This part fixes a small drone motor to its arm and holds the bearings and the wound core. Depths run from the arm's face towards the propeller.

- Arm: three M1.6 screws, 120° apart on a 12 mm circle, entering up to 2.4 mm.
- Two ball bearings, 5 mm across: depths 0.15 to 2.65 and 4.65 to 7.15. A 2 mm shaft runs through them.
- Core: bore 6.44 mm, depth 4.3 to 7.3, with a key 0.9 mm wide reaching in to radius 3.06, midway between two screws.
- On the key's side, lead wires start 4.1 mm from the axis. Winding wires circle at radius 3.95 and more, depth 2.6 to 4.3.

The rotor clears the core by 0.2 mm. Loads: 1.5 N thrust away from the arm, 17.4 mN·m from the core, 20 N sideways on the rotor at depth 7.2. We need 500,000 a year.

At half a million a year a die pays, so the base is cast in A380 with 1.5° draft, and only the faces that matter are cut. The arm's face carries 0.25 mm of stock.

The plate is 1.8 mm thick, with a 3.3 mm lobe round each screw. Its straight sides lie 3.65 mm from the axis, clear of the lead wires. A 7.1 mm hub clears the winding and ends in a shoulder for the core.

The 6.4 mm core seat and both 5.02 mm bearing seats are turned in one chucking, because the rotor has only 0.2 mm of clearance. A 2 mm long step between the bearings takes thrust both ways. The tube's wall is 0.69 mm, too thin for a press fit, so the bearings slide in with retaining compound.

The keyway is cast, which saves a cut, but leaves 0.35 mm of wall round the far bearing and 0.2 mm at the tube's chamfered lip. The knock puts 26 N on the far bearing and only about 2 MPa in the tube.

CAD program (CadQuery, mm):

```python
"""Base. The arm's face lies at z = 10.4; depths run from it towards z = 0, where the propeller sits on the rotor."""

from math import atan2, cos, degrees, hypot, radians, sin, sqrt, tan
import cadquery as cq


def polar(r, angle):
    return (r * cos(radians(angle)), r * sin(radians(angle)))


SCREW_D = 1.6
SHEET_T, SHEETS = 0.2, 15  # bonded sheets
STACK_H = SHEETS * SHEET_T
STACK_Z = 3.1
BEARING_W = 2.5
FACE_Z = 10.4  # mounting face
PLATE_T, PLATE_SIDE = 1.8, 3.65
FACE_STOCK, PLATE_EDGE_R = 0.25, 0.7  # the plate is cast with a round edge, and then faced
LOBES, LOBE_D, LOBE_BLEND_R = 3, 3.3, 2
MOUNT_PCD, MOUNT_SINK_D, FIRST_LOBE = 12, 2, -90
MOUNT_HOLES = [polar(MOUNT_PCD / 2, FIRST_LOBE + k * 360 / LOBES) for k in range(LOBES)]
HUB_D, HUB_CHAMFER, DRAFT = 7.1, 0.1, 1.5
SEAT_D = 6.4  # stator seat
KEYWAY_W, KEYWAY_R, KEYWAY_RUN_OUT = 1, 2.95, 0.3  # cast into the seat; width and floor at its closed end, past the shoulder
BEARING_SEAT_D, STEP_BORE = 5.02, 4.4  # MR52ZZ slides in with retaining compound, up to the step between the seats
LEAD_IN = 0.15
TUBE_END_Z = STACK_Z
SHOULDER_Z = STACK_Z + STACK_H
PLATE_Z = FACE_Z - PLATE_T
NEAR_BEARING_Z = FACE_Z - LEAD_IN - BEARING_W
FAR_BEARING_Z = TUBE_END_Z + LEAD_IN


def plate_outline(height):
    """The plate's drafted outline at a height above its underside."""
    inset = height * tan(radians(DRAFT))
    # one lobe and its blend, with x square to the flat beside them and y along it
    lobe_x, lobe_y = polar(MOUNT_PCD / 2, 180 / LOBES)
    reach = LOBE_D / 2 + LOBE_BLEND_R
    dx = PLATE_SIDE + LOBE_BLEND_R - lobe_x
    dy = sqrt(reach**2 - dx**2)
    share = (LOBE_D / 2 - inset) / reach
    flat_end = (PLATE_SIDE - inset, lobe_y - dy)
    lobe_end = (lobe_x + share * dx, lobe_y - share * dy)
    flat_r, lobe_r = hypot(*flat_end), hypot(*lobe_end)
    flat_angle = 180 / LOBES - degrees(atan2(flat_end[1], flat_end[0]))
    lobe_angle = 180 / LOBES - degrees(atan2(lobe_end[1], lobe_end[0]))

    outline = cq.Workplane("XY", origin=(0, 0, PLATE_Z + height)).moveTo(
        *polar(flat_r, FIRST_LOBE - 360 / LOBES + flat_angle)
    )
    for k in range(LOBES):
        angle = FIRST_LOBE + k * 360 / LOBES
        outline = (
            outline.lineTo(*polar(flat_r, angle - flat_angle))
            .tangentArcPoint(polar(lobe_r, angle - lobe_angle), relative=False)
            .tangentArcPoint(polar(lobe_r, angle + lobe_angle), relative=False)
            .tangentArcPoint(polar(flat_r, angle + flat_angle), relative=False)
        )
    return outline.close().val()


def cast_body(hub_end_z):
    """The three-lobed plate and its hub, both drafted from the plate's underside."""
    plate = cq.Solid.makeLoft([plate_outline(0), plate_outline(PLATE_T + FACE_STOCK)], True)
    hub_h = PLATE_Z - hub_end_z
    hub = cq.Solid.makeCone(
        HUB_D / 2,
        HUB_D / 2 - hub_h * tan(radians(DRAFT)),
        hub_h,
        cq.Vector(0, 0, PLATE_Z),
        cq.Vector(0, 0, -1),
    )
    return cq.Workplane(obj=plate).faces(">Z").edges().fillet(PLATE_EDGE_R).union(cq.Workplane(obj=hub))


def keyway():
    spread = SHOULDER_Z * tan(radians(DRAFT))
    return (
        cq.Workplane("XY", origin=(0, KEYWAY_R + HUB_D / 2, SHOULDER_Z + KEYWAY_RUN_OUT))
        .rect(KEYWAY_W, HUB_D)
        .workplane(offset=-SHOULDER_Z)
        .rect(KEYWAY_W + 2 * spread, HUB_D + 2 * spread)
        .loft(ruled=True)
    )


facing = cq.Workplane("XY", origin=(0, 0, FACE_Z)).rect(2 * MOUNT_PCD, 2 * MOUNT_PCD).extrude(PLATE_T)
base = cast_body(SHOULDER_Z).cut(facing).faces("<Z").edges().chamfer(HUB_CHAMFER)

tube = cq.Workplane("XY", origin=(0, 0, TUBE_END_Z)).circle(SEAT_D / 2).extrude(SHOULDER_Z - TUBE_END_Z)
base = base.union(tube.faces("<Z").edges().chamfer(LEAD_IN)).cut(keyway())

seat, step, far_z = BEARING_SEAT_D / 2, STEP_BORE / 2, FAR_BEARING_Z + BEARING_W
bore = (
    cq.Workplane("XZ")
    .polyline([
        (0, TUBE_END_Z), (seat + LEAD_IN, TUBE_END_Z), (seat, TUBE_END_Z + LEAD_IN), (seat, far_z), (step, far_z),
        (step, NEAR_BEARING_Z), (seat, NEAR_BEARING_Z), (seat, FACE_Z - LEAD_IN), (seat + LEAD_IN, FACE_Z), (0, FACE_Z),
    ])
    .close()
    .revolve(360, (0, 0, 0), (0, 1, 0))
)
base = base.cut(bore)

result = (
    base.copyWorkplane(cq.Workplane("XY", origin=(0, 0, FACE_Z)))
    .pushPoints(MOUNT_HOLES)
    .cskHole(SCREW_D, MOUNT_SINK_D, 90)
)
```
